A mecanum wheel has two sheet-metal plates that hold its slanted rollers. The core fills the space between the plates and keeps them parallel and in line.

- Plates: 1.5 mm thick, 50 mm apart over their outer faces, each with a 25 mm centre hole and six 4.5 mm holes on a 47 mm circle.
- Three M4 bolts pass through everything and clamp it.
- A hub's 21.8 mm spigot enters from one side by 4 mm and must centre the wheel. The hub's 58 mm flange lies flat on that side's plate.
- Room: the rollers come within 31 mm of the axis.
- Load: 75 N on the wheel and 4 N m at peak.
- The nine roller screws settle the plates' angle before the bolts are tightened, so the core must not fix it.
- 800 a year, for an indoor robot that one person lifts.

The core is mainly a thick spacer, so weight and creep decide the material. Turned from acetal it weighs about 132 g; aluminium of the same shape would weigh 252 g, nearly half a kilogram more per robot. Acetal also turns cleanly and needs no finish.

But acetal creeps, so it mustn't carry the bolts' clamp. An M4 bolt pulls with about 2 kN. On a core without sleeves, the plate would spread that from the 7 mm head to a ring of about 10 mm round a 6 mm hole, 50 mm², which makes 40 MPa; acetal bears some 20 MPa for long. The bolts would slacken, and the hub could then shift on the plate by the play of the bolt holes. So each of the three bolts runs through a bought steel sleeve, 4.2 mm inside, 6 mm outside and 47 mm long, and the core's body is 0.2 mm shorter than the sleeves, so that they take the clamp. Core and sleeves are each cut to length within 0.05 mm, which can use up 0.1 mm of that, and 20 °C of warming takes another 0.09 mm. A sleeve presses on 12 mm² of plate round the 4.5 mm hole, at about 160 MPa; the plates' aluminium, 5052-H32, yields at some 190 MPa. The sleeves add 16 g to a wheel, and acetal still saves over 0.4 kg per robot.

Its body is 57 mm across and 46.8 mm long, which leaves 2.5 mm to the rollers. At each end a 24.85 mm spigot, 1.2 mm long, centres that plate. A spigot as long as the plate is thick would leave nothing for tolerance: where the sheet is 0.1 mm thin, the hub's flange would bear on the spigot and not on the plate. At 1.2 mm it stays 0.3 mm below the face of a plate of full thickness. The 22 mm bore takes the hub's spigot. Bore and spigots are turned about one axis, so plates and hub line up.

The bolt holes are drilled at 6.2 mm, so that the sleeves slip in. The bolts don't locate anything: the plates' own 4.5 mm holes let the plates turn slightly until the roller screws have settled them. The core's holes still leave 1.9 mm of wall to the outside.

The model, in FreeCAD, is of the core alone, without the bought sleeves.

```python
"""Wheel core."""

from math import cos, radians, sin

import FreeCAD as App
import Part
from FreeCAD import Vector


def polar(r, angle, about=(0, 0)):
    return (about[0] + r * cos(radians(angle)), about[1] + r * sin(radians(angle)))


def ring_of(count, diameter, start=0):
    return [polar(diameter / 2, start + 360 * k / count) for k in range(count)]


T15 = 1.52
LEAD_IN = 0.3
WHEEL_HALF, WHEEL_BORE, WHEEL_PCD = 25, 22, 47
WHEEL_HOLES = ring_of(6, WHEEL_PCD)
BOLT_SLEEVE_D, SLEEVE_PROUD = 6, 0.2  # steel sleeves on the bolts reach from plate to plate and take the clamp; the body is shorter
CORE_D, CORE_LENGTH, PLATE_BORE = 57, 2 * (WHEEL_HALF - T15) - SLEEVE_PROUD, 25
SPIGOT_LENGTH = 1.2  # less than a thin plate, so that the hub's flange lies on the plate


def turned(profile):
    """Revolves a half section of (radius, z) about z."""
    points = [Vector(r, 0, z) for r, z in profile]
    section = Part.Face(Part.makePolygon(points + points[:1]))
    return section.revolve(Vector(0, 0, 0), Vector(0, 0, 1), 360)


def bush_profile(bore_d, outside, lead_in=LEAD_IN):
    """The half section of a reamed bush, from its outside of (radius, z) with z rising."""
    r, z0, z1 = bore_d / 2, outside[0][1], outside[-1][1]
    return [(r, z0 + lead_in), (r + lead_in, z0), *outside, (r + lead_in, z1), (r, z1 - lead_in)]


def plain_round(d, z0, z1, edge=0.4):
    return [(d / 2 - edge, z0), (d / 2, z0 + edge), (d / 2, z1 - edge), (d / 2 - edge, z1)]


CORE_SPIGOT = plain_round(PLATE_BORE - 0.15, -SPIGOT_LENGTH, CORE_LENGTH + SPIGOT_LENGTH, LEAD_IN)  # a spigot at each end centres a plate
CORE_OUTSIDE = [*CORE_SPIGOT[:2], (CORE_SPIGOT[1][0], 0), *plain_round(CORE_D, 0, CORE_LENGTH, 0.5), (CORE_SPIGOT[1][0], CORE_LENGTH), *CORE_SPIGOT[2:]]
CORE_BORES = [Part.makeCylinder((BOLT_SLEEVE_D + 0.2) / 2, CORE_LENGTH, Vector(x, y, 0)) for x, y in WHEEL_HOLES]

result = turned(bush_profile(WHEEL_BORE, CORE_OUTSIDE)).cut(CORE_BORES)
Part.show(result)
```
